- Job: single-use tray of 96 flat-floored wells, read by vertical light, 400 to 750 nm.
- Datum: centre of the base, Z = 0 at its foot.
- Nests and grippers: base 127.76 x 85.48 mm, corners R3.18; flange top at Z 6.10, at least 1.27 mm flat.
- Wells: 12 x 8 at 9.00 mm, centred; 340 µL each; flat windows at least 5 mm across, above Z 1.
- Lids: top 122.5 to 124.5 x 80.5 to 82.3 mm, below Z 16.
- Stacking: on its own kind, slip up to 1.5 mm a side, wells not touching.
- Adhesive film seals each well; roller 40 N.
- Loads: 20 N squeeze on sides or ends; 800 g spin, 200 µL a well, standing on its foot.
- -20 to 50 °C; buffer, dilute ethanol, dilute bleach.
- A1, back left, recognisable at a glance.
- Under 55 g, cheap, 2,000,000 a year.

Clear windows, a low price and two million a year lead to medical polystyrene, injection moulded in one straight pull.

Bores of 6.94 mm tapering to 6.4 mm, 10.65 mm deep, hold 375 µL to the brim. The 1 mm floors sit 0.6 mm inside foot rings, safe from scratches.

The cups hang from a 1.3 mm deck. Webs join them down to their feet, because the deck alone would craze in the spin. Ten ribs tie them to the wall, eight of them also to the skirt, and a 1.5 mm ledge stiffens the skirt against grippers.

Rims 0.4 mm high, level with an edge bead, give film one sealing plane. Eight ribs end in toes at Z 1.5, which land on the bead of the plate below and hold the wells 0.35 mm clear.

The upper wall's cut corner marks A1 and leaves the base standard. Walls have 1° of draft. The gate sits in a shallow flat on the back skirt, and ejector pins push on pads between the wells and posts on the ribs.

CAD program (CadQuery, mm):

```python
"""Plate."""

from math import radians, sqrt, tan

import cadquery as cq

HEIGHT = 14.1
WALL = 1.3  # skirt, upper wall and deck
STEP, STEP_R = 1.5, 0.4  # the ledge, which a gripper on the skirt bends, and its root radius
DRAFT, SHALLOW_DRAFT = 1, 5  # walls, cups and ribs; rims, pads and recesses
EDGE_R = 0.3
LENGTH, WIDTH, BASE_R = 127.76, 85.48, 3.18
FLANGE_H, FLANGE_R = 6.1, 0.2
FLAT_W, FLAT_DEPTH = 9, 0.25  # a flat on the back sinks the gate's scar, within the base's tolerance
FLAT_FLANK, FLAT_DRAFT = 30, 0.6
LEAD_IN = 0.5  # depth of the chamfers in the skirt's mouth and the wells' mouths
BODY_L, BODY_W, BODY_R = 123.5, 81.5, 1
KEY = 6  # cut corner at well A1
BEAD_W, RIM_H = 1.1, 0.4  # edge bead and well rims end in one plane, for sealing film
COLUMNS, ROWS, PITCH = 12, 8, 9
MOUTH_D, RIM_D, CUP_D = 6.94, 8.6, 8.6
DEPTH, TAPER = 10.65, 1.5  # 375 µL to the brim
MOUTH_ANGLE, FLOOR_R = 30, 0.2
FLOOR = 1
WINDOW_D = 6.6
WINDOW_RECESS = 0.6  # a foot ring keeps each window from scratches
BLEND_R = 0.4  # of the webs that join cup to cup and cup to rib
RIB = 1  # at the root
RIB_X, RIB_Y = 4 * PITCH, 3 * PITCH
STACK_Z = 1.5  # the eight outer ribs reach down to here as toes, which stand on the edge bead of the plate below
RAMP_OUT, RAMP = 2.5, 10  # toes ramp down from this far outside the outer wells' centres, at this angle
PAD_D, PAD_H = 2.5, 0.2
POST_D, POST_OUT = 2.2, 5.5  # POST_OUT: from the outer wells' centre line
DECK_Z = HEIGHT - RIM_H
CEILING_Z = DECK_Z - WALL  # cups and ribs hang from it
STEP_Z = FLANGE_H - STEP
FLOOR_Z = HEIGHT - DEPTH
FOOT_Z = FLOOR_Z - FLOOR - WINDOW_RECESS
FIELD_L, FIELD_W = (COLUMNS - 1) * PITCH, (ROWS - 1) * PITCH


def drafted(outline, z, height, draft):
    """A loft from an outline at z, up or down by height, with sharp corners kept sharp."""
    end = outline.offset2D(-abs(height) * tan(radians(draft)), "intersection")[0]
    return cq.Workplane(
        obj=cq.Solid.makeLoft(
            [outline.moved(cq.Location((0, 0, z))), end.moved(cq.Location((0, 0, z + height)))]
        )
    )


def body_outline(inset=0):
    """Plan of the upper wall with its cut corner, inset from the outside of its foot."""
    return (
        cq.Sketch()
        .rect(BODY_L - 2 * inset, BODY_W - 2 * inset)
        .vertices("<X and >Y")
        .chamfer(KEY - (2 - sqrt(2)) * inset)  # the cut is inset as far as the sides
        .reset()
        .vertices()
        .fillet(BODY_R / 2 if inset else BODY_R)
        .reset()
    )


def pocket():
    """The room between four cups, with round tips and an ejector pad in its ceiling."""
    depth = CEILING_Z - FOOT_Z
    cup_r = CUP_D / 2 + BLEND_R
    tip = PITCH / 2 - sqrt(cup_r**2 - (PITCH / 2) ** 2)
    waist = PITCH / 2 - cup_r / sqrt(2)
    room = (
        cq.Workplane("XY", origin=(0, 0, FOOT_Z))
        .moveTo(tip, 0)
        .threePointArc((waist, waist), (0, tip))
        .threePointArc((-waist, waist), (-tip, 0))
        .threePointArc((-waist, -waist), (0, -tip))
        .threePointArc((waist, -waist), (tip, 0))
        .close()
        .offset2D(BLEND_R + depth * tan(radians(DRAFT)))
        .extrude(depth, taper=DRAFT)
    )
    pad = (
        cq.Workplane("XY", origin=(0, 0, CEILING_Z))
        .circle(PAD_D / 2)
        .extrude(-PAD_H, taper=SHALLOW_DRAFT)
    )
    return room.cut(pad)


def well_block():
    """All that hangs from the deck, before it is bored: cups, ribs and posts, blended into one another."""
    ramp_y = FIELD_W / 2 + RAMP_OUT
    slope = tan(radians(RAMP))

    # The plan is drawn one blend radius too large; taking that off again rounds every inside corner
    plan = (
        cq.Sketch()
        .rect(FIELD_L, FIELD_W)
        .rarray(PITCH, PITCH, COLUMNS, ROWS)
        .circle(CUP_D / 2 + BLEND_R)
        .reset()
        .rarray(RIB_X, 1, 3, 1)
        .rect(RIB + 2 * BLEND_R, WIDTH)
        .reset()
        .rarray(1, 2 * RIB_Y, 1, 2)
        .rect(LENGTH, RIB + 2 * BLEND_R)
        .reset()
        .rarray(2 * RIB_X, FIELD_W + 2 * POST_OUT, 2, 2)
        .circle(POST_D / 2 + BLEND_R)
        .reset()
        .rarray(FIELD_L + 2 * POST_OUT, 2 * RIB_Y, 2, 2)
        .circle(POST_D / 2 + BLEND_R)
        .reset()
        .clean()
    )
    root = plan.faces().val().outerWire().offset2D(-BLEND_R)[0]
    block = drafted(root, CEILING_Z, STACK_Z - CEILING_Z, DRAFT)

    # The cups end above the toes, with a ramp between them that the plate below cannot catch on
    ramp = (
        cq.Workplane("XY")
        .rect(FIELD_L + 2 * (RAMP_OUT + FOOT_Z / slope), FIELD_W + 2 * (RAMP_OUT + FOOT_Z / slope))
        .extrude(FOOT_Z, taper=90 - RAMP)
    )
    below_cups = (
        cq.Workplane("XY")
        .rarray(PITCH, PITCH, COLUMNS, ROWS)
        .circle(CUP_D / 2)
        .extrude(FOOT_Z)
    )
    block = block.cut(ramp).cut(below_cups)

    # The two middle ribs rise from the cups' feet to the step
    rise = (
        cq.Workplane("YZ")
        .polyline([(ramp_y, 0), (WIDTH / 2, 0), (WIDTH / 2, STEP_Z), (BODY_W / 2, STEP_Z), (ramp_y, FOOT_Z)])
        .close()
        .extrude(RIB, both=True)
    )
    block = block.cut(rise).cut(rise.mirror("XZ"))

    room = pocket().val()
    pockets = (
        cq.Workplane("XY")
        .rarray(PITCH, PITCH, COLUMNS - 1, ROWS - 1)
        .eachpoint(lambda loc: room.moved(loc))
    )
    windows = (
        cq.Workplane("XY", origin=(0, 0, FOOT_Z))
        .rarray(PITCH, PITCH, COLUMNS, ROWS)
        .circle(WINDOW_D / 2)
        .extrude(WINDOW_RECESS, taper=SHALLOW_DRAFT)
    )
    return block.cut(pockets).cut(windows)


def underside():
    """The open room inside the skirt and the upper wall."""
    lower = (
        cq.Workplane("XY")
        .placeSketch(
            cq.Sketch().rect(LENGTH - 2 * WALL, WIDTH - 2 * WALL).vertices().fillet(BASE_R - WALL).reset()
        )
        .extrude(STEP_Z, taper=DRAFT)
        .faces(">Z")
        .edges()
        .fillet(EDGE_R)
    )
    upper = (
        cq.Workplane("XY", origin=(0, 0, STEP_Z))
        .placeSketch(body_outline(WALL))
        .extrude(CEILING_Z - STEP_Z, taper=DRAFT)
        .faces(">Z")
        .edges()
        .fillet(EDGE_R)
    )
    return lower.union(upper)


def well_bore():
    """The room in one well: a tapered bore with a flat floor and a lead-in at its mouth."""
    mouth_r = MOUTH_D / 2
    brim_r = mouth_r + LEAD_IN * tan(radians(MOUTH_ANGLE))
    floor_r = mouth_r - (DEPTH - LEAD_IN) * tan(radians(TAPER))
    return (
        cq.Workplane("XZ")
        .polyline([(0, FLOOR_Z), (floor_r, FLOOR_Z), (mouth_r, HEIGHT - LEAD_IN), (brim_r, HEIGHT), (0, HEIGHT)])
        .close()
        .revolve(360, (0, 0, 0), (0, 1, 0))
        .faces("<Z")
        .edges()
        .fillet(FLOOR_R)
    )


room, block, bore = underside(), well_block(), well_bore().val()

# Skirt and upper wall
plate = (
    cq.Workplane("XY")
    .placeSketch(cq.Sketch().rect(LENGTH, WIDTH).vertices().fillet(BASE_R).reset())
    .extrude(FLANGE_H, taper=DRAFT)
    .faces(">Z")
    .edges()
    .fillet(FLANGE_R)
)
plate = plate.union(
    cq.Workplane("XY", origin=(0, 0, FLANGE_H))
    .placeSketch(body_outline())
    .extrude(HEIGHT - FLANGE_H, taper=DRAFT)
)
step = plate.faces("|Z").faces(">Z[-2]").val()
plate = plate.newObject(step.innerWires()[0].Edges()).fillet(STEP_R)
plate = plate.faces(">Z").edges().fillet(EDGE_R)

# Deck, sunk inside the edge bead and hollowed from below
deck = body_outline(BEAD_W).faces().val().outerWire()
plate = plate.cut(drafted(deck, HEIGHT, -RIM_H, SHALLOW_DRAFT))
plate = plate.cut(room)
mouth = plate.faces("<Z").val().innerWires()[0]
plate = plate.newObject(mouth.Edges()).chamfer(LEAD_IN)

# Flat for the gate, up the middle of the back skirt
flat_inner = FLAT_W / 2 - 2 * FLAT_DEPTH / tan(radians(FLAT_FLANK))
flat = cq.Wire.makePolygon(
    [
        cq.Vector(-flat_inner, WIDTH / 2 - FLAT_DEPTH, 0),
        cq.Vector(flat_inner, WIDTH / 2 - FLAT_DEPTH, 0),
        cq.Vector(FLAT_W / 2, WIDTH / 2 + FLAT_DEPTH, 0),
        cq.Vector(-FLAT_W / 2, WIDTH / 2 + FLAT_DEPTH, 0),
    ],
    close=True,
)
plate = plate.cut(drafted(flat, 0, FLANGE_H, -FLAT_DRAFT))

# Wells
plate = plate.union(block.intersect(room))
plate = plate.union(
    cq.Workplane("XY", origin=(0, 0, DECK_Z))
    .rarray(PITCH, PITCH, COLUMNS, ROWS)
    .circle(RIM_D / 2)
    .extrude(RIM_H, taper=SHALLOW_DRAFT)
)
plate = plate.cut(
    cq.Workplane("XY")
    .rarray(PITCH, PITCH, COLUMNS, ROWS)
    .eachpoint(lambda loc: bore.moved(loc))
)

result = plate
```
